Background: in a servo's gear train, a 1.8 mm thick steel wheel and this pinion turn as one on a fixed pin, and the pinion drives the output wheel.

Requirements, in millimetres along the pin from the wheel's outer face:
- 10 teeth. The output wheel is aluminium, with 33 teeth, module 0.5, 20°, shift −0.4, 10.75 away, teeth from 2.1 to 6.5.
- The wheel fills 0 to 1.8; its root circle is 12.7 across and its bore can be made to suit. The joint passes 450 N·mm at stall, in both directions.
- The pin is hardened and ground to 2.015. The pinion runs on it at about 370 rpm under a side load of up to 250 N from both meshes, in grease.
- Fixed and turning neighbours leave 6.7 between −0.05 and 6.65.
- 20,000 a year, with stalls throughout its life.

Ten teeth at module 0.5 would be undercut, so they are shifted out by 0.4, matching the wheel's −0.4. That also leaves a root circle of 4.15 mm and 1.06 mm of steel over the 2.03 mm bore.

Case-hardened 16MnCr5 gives hard flanks and a hard bore over a tough core. The shift makes the tips pointed, and a pointed tip hardens right through and chips. They are topped by 0.05 mm to keep some land.

The teeth are 4.8 mm long, 0.3 mm beyond the wheel's face at one end and 0.1 mm at the other. Below them a plain seat of 4.03 mm, just under the root circle, can be ground without touching the teeth. It is pressed into a 4 mm bore. The interference of 0.03 mm gives about 540 MPa of pressure, and with friction of 0.1 holds some 2.2 N·m, for 0.45 needed. The bore is lapped after pressing.

The model, in CadQuery:

```python
"""Third pinion."""

import math
import cadquery as cq

BACKLASH = 0.012
TOPPING = 0.05
PRESSURE_ANGLE = 20
MODULE, TEETH, SHIFT = 0.5, 10, 0.4
BORE = 2.03
EDGE = 0.1
PINION_PRESS = 0.03  # each pinion's ground seat in its wheel, which carries the torque
THIRD_FACE, THIRD_SEAT_D, THIRD_PINION_L = 1.8, 4, 4.8

tip_d = MODULE * (TEETH + 2 + 2 * SHIFT) - 2 * TOPPING
root_d = MODULE * (TEETH - 2.5 + 2 * SHIFT)


def polar(r, turn):
    return (r * math.cos(turn), r * math.sin(turn))


def teeth(plane):
    """Involute teeth with round roots, the first on +X."""
    angle = math.radians(PRESSURE_ANGLE)
    base = MODULE * TEETH / 2 * math.cos(angle)
    root, tip = root_d / 2, tip_d / 2
    start, pitch = max(base, root + 0.45 * MODULE), 2 * math.pi / TEETH
    at_base = (math.pi / 2 + 2 * SHIFT * math.tan(angle) - BACKLASH / MODULE) / TEETH + math.tan(angle) - angle

    def flank(r, tooth, side):
        roll = math.acos(min(base / r, 1))
        return polar(r, tooth * pitch + side * (at_base - math.tan(roll) + roll))

    radii = [start + (tip - start) * share for share in (0, 0.15, 0.4, 0.7, 1)]
    outline = plane.moveTo(*flank(start, 0, -1))
    for k in range(TEETH):
        outline = (
            outline
            .spline([flank(r, k, -1) for r in radii[1:]], includeCurrent=True)
            .threePointArc(polar(tip, k * pitch), flank(tip, k, 1))
            .spline([flank(r, k, 1) for r in radii[-2::-1]], includeCurrent=True)
            .threePointArc(polar(root, (k + 0.5) * pitch), flank(start, k + 1, -1))
        )
    return outline.close()


length = THIRD_PINION_L
seat_d = THIRD_SEAT_D
seat_l = THIRD_FACE

# Teeth above a plain seat that is pressed into the wheel
seat_r = (seat_d + PINION_PRESS) / 2
seat = cq.Workplane("XY").circle(seat_r).extrude(seat_l).faces("<Z").edges().chamfer(EDGE)
toothed = teeth(cq.Workplane("XY", origin=(0, 0, seat_l))).extrude(length)

result = seat.union(toothed).faces(">Z").workplane(origin=(0, 0, 0)).hole(BORE)
```
